Two roller halves lie end to end under each end of a pool cleaner, and this part carries their inner ends. Taking the common axis and the middle between the halves as datum, each half ends in a 15 mm collar 2.1 mm to the side and has a blind bore, 10.4 mm at the mouth and 16.5 mm deep from the middle. Each half is a brush on a 50 mm tube; its fins start 2.8 mm to the side and reach 40.3 mm from the axis. A pocket above, 8.2 mm across the machine and 20.2 mm along it at its mouth, opens in a hood 44 mm over the axis; its roof is at 55.2 mm, where it has narrowed to 7.8 by 19.8 mm. One 3.5 mm thread-forming screw comes down through the roof, 6 mm off the axis toward the machine's middle, and reaches 10.5 mm below it. The worst load is 33 N on each bore, along the machine. The halves turn at 140 rpm in water. Front and rear together take 60,000 a year.

Only 4.2 mm separates the halves' collars, so the bracket is a flat plate 3.6 mm thick with a pivot on each face. I choose acetal, which slides well in water.

The pivots are 10 mm across at the root and reach 15 mm from the middle, inside the bores. They are cored out, to avoid sink marks.

The plate narrows upward from a round disc. At the pocket's mouth it is 15 mm wide, and 66 N at a lever of 44 mm bends it to 21 MPa, about a third of acetal's strength.

At the top two bosses of 7.4 mm stand 12 mm apart. Together they fill the pocket and keep the bracket from turning, so one screw is enough. Each has a pilot hole, though only one is used. The same piece therefore fits front and rear, either way round.

The mould parts on the plate's middle plane, with one slide for both screw holes.

The model, in build123d:

```python
"""Centre bracket. Its z runs across the robot and its y points up."""

import math
from build123d import *

SIDES = (1, -1)
DRAFT, SEAT_DRAFT = 1, 0.55  # degrees on the plate's edge and in the pivots' cores, and in the screw holes
MEDIUM = (3.5, 2.7, 3.9, 7.4)
AXLE_Z = 61
MODULE = 1.5
RING_TEETH = 60
PINION_TEETH = 12
MESH_R, MESH_ANGLE = MODULE * (RING_TEETH - PINION_TEETH) / 2, 36
MESH_Z = MESH_R * math.sin(math.radians(MESH_ANGLE))
BRUSH_Z = AXLE_Z - MESH_Z
TUBE_D = 50
PIVOT_D, PIVOT_L, BRACKET_T, BRACKET_TOP, BRACKET_BOSSES = 10, 15, 3.6, 95, (-6, 6)  # the bracket goes in either way round


def slope(degrees):
    return math.tan(math.radians(degrees))


def post(u, v, d, a, b, plane=Plane.XY, draft=DRAFT):
    """A round pad, d across at level a."""
    base = Plane(plane.from_local_coords((u, v, a)), x_dir=plane.x_dir, z_dir=plane.z_dir * math.copysign(1, b - a))
    return Solid.make_cone(d / 2, d / 2 - abs(b - a) * slope(draft), abs(b - a), base) if draft else Solid.make_cylinder(d / 2, abs(b - a), base)


def pin(u, v, d, a, b, plane=Plane.XY):
    return post(u, v, d, a, b, plane, 0)


def pilot(u, v, screw, a, b, plane=Plane.XY):
    """The hole for a thread-forming screw that enters at level a, with its lead-in."""
    return post(u, v, screw[1] + abs(b - a) * slope(SEAT_DRAFT), a, b, plane, SEAT_DRAFT) + post(u, v, screw[1] + 0.8, a, a + math.copysign(0.5, b - a), plane, 45)


FRONT = Plane(origin=(0, 0, 0), x_dir=(0, 0, 1), z_dir=(0, 1, 0))  # u is z, v is x, levels are y

top = BRACKET_TOP - BRUSH_Z
with BuildPart() as bracket:
    with BuildSketch():
        Circle(TUBE_D / 2 - 1)
        Polygon((-14, 0), (14, 0), (BRACKET_BOSSES[1], top), (BRACKET_BOSSES[0], top), align=None)
    extrude(amount=BRACKET_T / 2, both=True, taper=DRAFT)
    add([post(0, 0, PIVOT_D, s * BRACKET_T / 2, s * PIVOT_L, draft=0.5) for s in SIDES])
    add([post(0, 0, PIVOT_D - 4.6, s * PIVOT_L, s * 1.2) for s in SIDES], mode=Mode.SUBTRACT)
    add([pin(0, x, MEDIUM[3], top - 13, top, FRONT) for x in BRACKET_BOSSES])
    add([pilot(0, x, MEDIUM, top, top - 11.5, FRONT) for x in BRACKET_BOSSES], mode=Mode.SUBTRACT)

result = bracket.part
```
